An outdoor charger has a wiring opening that a fitter closes with a flat hatch. This part seals the joint.

Measured from the centre of the opening:

- The opening is 124 × 70 mm with 6 mm corners, in a flat plastic face.
- The hatch is 140 × 104 mm. Its spigot enters the opening with 0.3 mm of play a side.
- Four round stops on the hatch, 9 mm across, stand at ±44, ±46 mm. They hold the two faces 2 mm apart, and the hatch's screws pass through them.
- Rain and hose water from any side (IP55), up to 50 °C.
- The hatch comes off for service. The seal must come away with it and seal again.
- 20,000 a year.

The stops fix the gap at 2 mm, so the free choice is how thick and how soft the seal is. Closed-cell EPDM foam, 3 mm thick, is squeezed by a third. It follows moulded faces that are not quite flat and needs little force from four screws.

The ring is 134 × 80 mm outside and 5 mm wide all round. Its inner edge follows the opening. Its outer edge lies 40 mm from the centre and the stops begin at 41.5, so the screws stay outside the seal and the ring needs no holes.

A flat ring can be cut from sheet in one stroke of a steel-rule die, and 5 mm is wide enough to cut cleanly. The sheet has an adhesive back, which keeps the ring on the hatch when it is taken off.

The model, in CadQuery:

```python
"""Hatch gasket."""

import cadquery as cq

OPENING = (124, 70)
GASKET = 3

corner = 6
grow = 5

opening = (
    cq.Workplane("XY")
    .rect(*OPENING)
    .extrude(GASKET)
    .edges("|Z")
    .fillet(corner)
)

gasket = (
    cq.Workplane("XY")
    .rect(OPENING[0] + 2 * grow, OPENING[1] + 2 * grow)
    .extrude(GASKET)
    .edges("|Z")
    .fillet(corner + grow)
    .cut(opening)
)

result = gasket
```
